Two of these blocks carry the hinge pin of a robot's sprung wheel arm, one on each side of the arm. The pin's axis lies level, 34 mm above the top of a 4 mm floor plate, and turns in a bought plain bush: 12 mm bore, 14 mm outside, 14 mm long behind a 1 mm flange that faces the arm. The plate has two 6.6 mm holes for M6 x 16 screws from below, 9 mm ahead of and behind the axis. The arm swings through 10 degrees, and at full grip one block takes up to 550 N vertically and 450 N fore and aft. With two arms per robot, 400 blocks are needed a year.

The bush sets the thickness: 14 mm supports its whole length, and the pressure is 711/(12 x 14) = 4.2 MPa, light for a plain bush.

The fore-and-aft force acts 34 mm above the plate and tries to tip the block. A foot 32 mm long, with its screws 18 mm apart, keeps the worse screw near 900 N, which an M6 holds easily. The threads are 16 mm deep, and their drill points end about 7 mm below the level of the bore, so they do not break into it.

Aluminium 6061-T6 is strong enough and quick to mill. Outline and bush seat are cut in one set-up, which keeps the bore true to the outline. The bore has a 0.4 mm lead-in at both ends, so either face can take the bush. Above it, 7 mm of metal remains, with the top corners rounded to 6 mm.

The part in build123d (millimetres):

```python
"""Pivot block. z is the pivot's axis and y points up. Two of them are slid onto the pin, which lines them up, and then screwed down."""

from build123d import *

PITCH = {3: 0.5, 4: 0.7, 5: 0.8, 6: 1, 8: 1.25}
TAP_DEPTH = {6: 16, 8: 22}
FLOOR_Z = 40
FLOOR_T = 4
FLOOR_TOP = FLOOR_Z + FLOOR_T
PIVOT_Z = 78
PIVOT_BLOCK_L, PIVOT_BLOCK_T, PIVOT_BLOCK_CROWN, PIVOT_SCREW = 32, 14, 14, 9
BUSH_OD = 14


def turned(*profile):
    """A solid of revolution about z through points (radius, z)."""
    return Solid.revolve(Face(Wire.make_polygon([(r, 0, z) for r, z in profile])), 360, Axis.Z)


def tapped_hole(m, depth):
    """A blind thread from z = 0 down: chamfer, thread, two pitches of core hole and the drill's point."""
    core, end = (m - PITCH[m]) / 2, -depth - 2 * PITCH[m]
    return turned((0, 0), (m / 2 + 0.3, 0), (m / 2, -0.3), (m / 2, -depth), (core, -depth), (core, end), (0, end - 0.6 * core))


def facing(point, way):
    return Location(Plane(point, z_dir=way))


def pivot_block_outline():
    with BuildSketch() as outline:
        with Locations((0, PIVOT_BLOCK_CROWN)):
            Rectangle(PIVOT_BLOCK_L, PIVOT_Z - FLOOR_TOP + PIVOT_BLOCK_CROWN, align=(Align.CENTER, Align.MAX))
        fillet(outline.vertices().group_by(Axis.Y)[-1], 6)
    return outline.sketch


PIVOT_BLOCK_THREADS = [facing((x, FLOOR_TOP - PIVOT_Z, PIVOT_BLOCK_T / 2), (0, -1, 0)) for x in (-PIVOT_SCREW, PIVOT_SCREW)]


def bush_seat(height):
    """A reamed bore for a plain bush, with a lead-in at both ends."""
    r = BUSH_OD / 2
    return turned((0, 0), (r + 0.4, 0), (r, 0.4), (r, height - 0.4), (r + 0.4, height), (0, height))


with BuildPart() as part:
    extrude(pivot_block_outline(), amount=PIVOT_BLOCK_T)
    add(bush_seat(PIVOT_BLOCK_T), mode=Mode.SUBTRACT)
    add([place * tapped_hole(6, TAP_DEPTH[6]) for place in PIVOT_BLOCK_THREADS], mode=Mode.SUBTRACT)

result = part.part
```
